- Task: keep the front of two upright chassis walls at their distance. A 5 kg motor hangs on one of them and tries to tip it inward.
- The walls are 3 mm steel, with inner faces 216 mm apart. Each has a 6.6 mm hole for the bar, the two in line.
- The motor's housing passes 20 mm below the bar's axis.
- Force along the bar: about 40 N at rest, and up to 200 N either way when the machine rolls over a sill.
- Fitted while the second wall is still off, in a warm cabinet with a little steam.
- Volume: 400 a year.

The bar must push as well as pull, so its length sets the walls' distance: 216 mm, with square ends that butt on both inner faces.

The 6.6 mm holes suit M6 screws from outside. I tap each end M6, 16 mm deep, which leaves 13 mm of engagement for a 16 mm screw through the 3 mm wall.

A 12 mm bar leaves 3 mm of metal round the thread, and an 11 mm face to bear on the wall inside its 0.5 mm chamfer. Strength isn't in question: 200 N over the 85 mm² round the thread is under 3 MPa. The bar's underside stays 14 mm above the motor.

Bright mild steel comes straight and to size, so the work is sawing, facing and tapping. Zinc plating keeps it from rusting. A folded sheet strut would need more cutting, and would set the distance less exactly.

CAD program (build123d, mm):

```python
"""Tie bar."""

import math
from build123d import *

PITCH = {3: 0.5, 4: 0.7, 5: 0.8, 6: 1, 8: 1.25, 10: 1.5, 12: 1.75, 24: 3}
LEAD_IN = 0.5
FRAME_Y = 108
TIE_D = 12
TIE_THREAD = (6, 16)
FLIP = Rot(180, 0, 0)


def pilot_depth(d, depth):
    return depth + math.ceil(3 * PITCH[d])


def tap(places, d, depth, under=0):
    """Blind threads that start so far under each place, with the tap drill's hole beyond them."""
    core, deep = (d - PITCH[d]) / 2, pilot_depth(d, depth)
    section = Plane.XZ * outline((0, 0), (d / 2, 0), (d / 2, -depth), (core, -depth), (core, -deep), (0, -deep - 0.6 * core))
    with Locations(*[place * Pos(0, 0, -under) for place in places]):
        add(Solid.revolve(section, 360, Axis.Z), mode=Mode.SUBTRACT)


def outline(*points):
    return Face(Wire.make_polygon([Vector(p) for p in points]))


def turned(*points):
    """Revolves a half section of (radius, z) about z."""
    revolve(Plane.XZ * outline(*points), Axis.Z)


def rod_with_tapped_ends(d, length, thread, depth):
    r = d / 2
    turned((0, 0), (r - LEAD_IN, 0), (r, LEAD_IN), (r, length - LEAD_IN), (r - LEAD_IN, length), (0, length))
    tap([FLIP, Pos(0, 0, length)], thread, depth)


with BuildPart() as part:
    rod_with_tapped_ends(TIE_D, 2 * FRAME_Y, *TIE_THREAD)

result = part.part
```
